The last gear of a side-brush drive also has to carry and turn the brush. Datum: the gearbox's mounting face, z toward the brush, on the brush's axis.
- Driven by a 13-tooth pinion, module 0.6, 20°, profile shift +0.3, 19 mm away, with teeth from z 10.2 to 14.7.
- Supports: a 2 mm steel pin that ends at z 17.1 and stands loose in a blind 2.06 mm hole, in a boss whose top is at z 10.7; and a sintered bush, bore 8 mm, from z 15 to 20.
- The drive ratio at this stage is 13:50.
- The brush seats from z 20.6 to 26 on a hexagon of 6 mm across flats, and is held from its end by a 2.9 mm tapping screw that reaches z 18.3.
- Room for the teeth: radius 16 mm.
- 0.06 N m at 120 rpm, 0.2 N m at a jam. Hair and damp at the brush end.
- 50,000 a year.

Gear, shaft and brush drive come out of one mould in acetal, which runs dry on steel and bronze and needs no assembly. There are 50 teeth with a shift of −0.3 to match the pinion, and they are 3.9 mm wide, from z 10.8. A jam puts 0.2 N m / 15 mm = 13 N on a tooth, about 17 MPa.

Two supports keep the brush upright: a 2.15 mm bore on the pin and a 7.9 mm journal in the bush. Above the journal stands the 6 mm hexagon, slightly tapered so that the brush slides on. A 2.4 mm pilot runs down its middle to z 18.2, so the screw cuts its thread in solid acetal and ends short of the pin. From there to the pin's bore at z 17.4 the hole narrows to 1.5 mm, which shuts the pin in. A pilot that runs right through to the bore is nowhere under 2.2 mm wide, and lets the loose pin slide 1.2 mm onto the screw's point, and drop out while the brush is off. The throat stops the pin after 0.3 mm and still leaves room for the point of a long screw.

The gear's face is recessed by 1.7 mm between hub and rim, which evens out the wall and keeps the teeth round as the part cools.

CAD program (FreeCAD, mm):

```python
"""Brush gear. The side brush's output gear with its journal and hexagon, in the gearbox's coordinates."""

import math
import FreeCAD as App
import Part
from FreeCAD import Vector

DRAFT = 0.7
PIN_DRAFT = 0.55
PILOT = 2.4


def sin(angle):
    return math.sin(math.radians(angle))


def cos(angle):
    return math.cos(math.radians(angle))


def lean(height, angle=DRAFT):
    return height * math.tan(math.radians(angle))


def polar(radius, angle, z=0):
    return Vector(radius * cos(angle), radius * sin(angle), z)


MODULE = 0.6
WHEEL_TEETH = 50
SHIFT = 0.3
BACKLASH = 0.06
PLANES = (2.5, 6.7, 10.8)  # where the wheels of the three stages begin
PIN_END = 17.1
SIDE_TOP = 33.2
BRUSH_TOP = 12.6
BRUSH_SEAT = 7.2


def hexagon(flats, z):
    return Part.makePolygon([polar(flats / 2 / cos(30), 60 * (k % 6), z) for k in range(7)])


def pin(z0, z1, diameter):
    return Part.makeCylinder(diameter / 2, z1 - z0, Vector(0, 0, z0))


def gear(teeth, shift=0.0, gap_first=False):
    """Involute teeth of 20 degrees; a tooth, or a gap, points along +x."""
    pitch = MODULE * teeth / 2
    base, tip, root = pitch * cos(20), pitch + MODULE * (1 + shift), pitch - MODULE * (1.25 - shift)
    involute = lambda angle: math.tan(angle) - angle
    thick = MODULE * (math.pi / 2 + 2 * shift * math.tan(math.radians(20))) - BACKLASH
    half = lambda r: math.degrees(thick / (2 * pitch) + involute(math.radians(20)) - involute(math.acos(min(base / r, 1))))
    start = max(base, root)
    radii, step = (start, (start + tip) / 2, tip), 360 / teeth
    edges = []
    for k in range(teeth):
        middle = step * (k + 0.5 * gap_first)
        right = [polar(r, middle - half(r)) for r in radii]
        left = [polar(r, middle + half(r)) for r in reversed(radii)]
        foot_right = polar(root, middle - half(start))
        foot_left = polar(root, middle + half(start))
        if start > root:
            edges.append(Part.makeLine(foot_right, right[0]))
        edges.append(Part.Arc(*right).toShape())
        edges.append(Part.makeLine(right[-1], left[0]))
        edges.append(Part.Arc(*left).toShape())
        if start > root:
            edges.append(Part.makeLine(left[-1], foot_left))
        edges.append(Part.makeLine(foot_left, polar(root, middle + step - half(start))))
    return Part.Face(Part.Wire(edges))


def web_recess(z0, z1, inner, outer):
    at = Vector(0, 0, z0)
    return Part.makeCone(outer, outer - 0.2, z1 - z0, at).cut(Part.makeCone(inner, inner + 0.2, z1 - z0, at))


low, end, throat = PLANES[2], SIDE_TOP - BRUSH_SEAT, PIN_END + 0.3  # the throat between bore and pilot keeps the loose pin in
shoulder = SIDE_TOP - BRUSH_TOP

wheel = gear(WHEEL_TEETH, -SHIFT, True).translated(Vector(0, 0, low)).extrude(Vector(0, 0, 3.9))
journal = pin(low + 3.9, shoulder, 7.9)
drive = Part.makeLoft([hexagon(6, shoulder), hexagon(6 - 2 * lean(end - shoulder), end)], True, True)
wheel = wheel.multiFuse([journal, drive]).removeSplitter()

wheel = wheel.cut(web_recess(low, low + 1.7, 3.2, 12.4))

# the bore, with a lead-in at its mouth
wheel = wheel.cut(pin(low, throat, 2.15))
wheel = wheel.cut(Part.makeCone(2.15 / 2 + 0.3, 2.15 / 2, 0.3, Vector(0, 0, low)))

wheel = wheel.cut(pin(throat - 0.1, throat + 0.9, 1.5))

# the pilot hole, from the top, with a lead-in at its mouth
down = Vector(0, 0, -1)
depth = end - 0.3 - (throat + 0.8)
wheel = wheel.cut(Part.makeCone(PILOT / 2, PILOT / 2 - lean(depth, PIN_DRAFT), depth, Vector(0, 0, end - 0.3), down))
wheel = wheel.cut(Part.makeCone(PILOT / 2 + 0.3, PILOT / 2, 0.3, Vector(0, 0, end), down))

result = wheel.removeSplitter()
Part.show(result)
```
